In a variable vacuum capacitor, concentric cylinders slide between fixed ones. Design the outermost moving one. Heights are from the flat brim of the moving plate that carries it.

- The brim has a rim of 48.5 mm bore, 1.8 mm high, with a 1.2 mm inside corner.
- A 34 mm hub rises from the brim's middle, with a 0.8 mm root radius. Three 2 mm vents lie on a 37 mm circle and must stay partly open to the pocket at the hub's root.
- The next moving cylinder, 43.6 mm across, is brazed onto this one's foot.
- The fixed neighbours have a 50.0 mm bore outside and a 46.0 mm diameter inside. Their ends stand at 3.7 mm at full overlap, which must be 9.1 mm.
- Peak voltage is 7.5 kV, at no more than 9.4 kV/mm nominal.
- The stack is brazed in vacuum at 780 °C.
- Yearly need: 1,500.

At 7.5 kV and 9.4 kV/mm each gap must be 0.8 mm. The fixed neighbours leave (50.0 - 46.0) / 2 = 2.0 mm between them, so 0.4 mm remains for the wall.

The part is a shallow cup drawn from 0.4 mm oxygen-free copper, 48.4 mm across. Turning it from solid would waste most of the metal. The blank is about 69 mm across, and 69 / 48 = 1.4 is within reach of a single draw. The height is 3.7 + 9.1 = 12.8 mm.

The cup drops into the 48.5 mm rim with 0.1 mm of play, which centres it for brazing. Its outer corner is 1.2 mm, the same as the rim's, so the foot lies flat.

The floor is pierced at 35.8 mm. That edge clears the hub's root radius by 0.1 mm, so only the rim locates the cup, and it leaves 0.4 mm of each vent open to the pocket.

CAD program (FreeCAD, mm):

```python
"""Moving cylinder A."""

import FreeCAD as App
import Part
from FreeCAD import Vector

BRAZE_PLAY = 0.1
CAN_D = 50.8
FOIL, GAP = 0.4, 0.8  # cylinders, vacuum between them
FIXED_N, MOVING_N = 4, 3
MOVING_H = 12.8
FOOT_PLAY = (1.8, *[BRAZE_PLAY] * 3)  # the first foot sits in the rim and clears the boss that centres the others
STEP = FOIL + GAP
HAT_D = CAN_D - 2 * (FIXED_N + MOVING_N) * STEP


def rounded_cylinder(r, h, z, fillet):
    """Cylinder that stands at height z, with its bottom edge rounded."""
    body = Part.makeCylinder(r, h, Vector(0, 0, z))
    bottom = [e for e in body.Edges if abs(e.CenterOfMass.z - z) < 1e-6]
    return body.makeFillet(fillet, bottom)


def cup(d, h):
    outer = rounded_cylinder(d / 2, h, 0, 3 * FOIL)
    inner = rounded_cylinder(d / 2 - FOIL, h, FOIL, 2 * FOIL)
    return outer.cut(inner)


k = 0

body = cup(CAN_D - (4 * k + 2) * STEP, MOVING_H - k * FOIL)
hole = Part.makeCylinder((HAT_D + FOOT_PLAY[k]) / 2, 3 * FOIL, Vector(0, 0, -FOIL))

result = body.cut(hole)
Part.show(result)
```
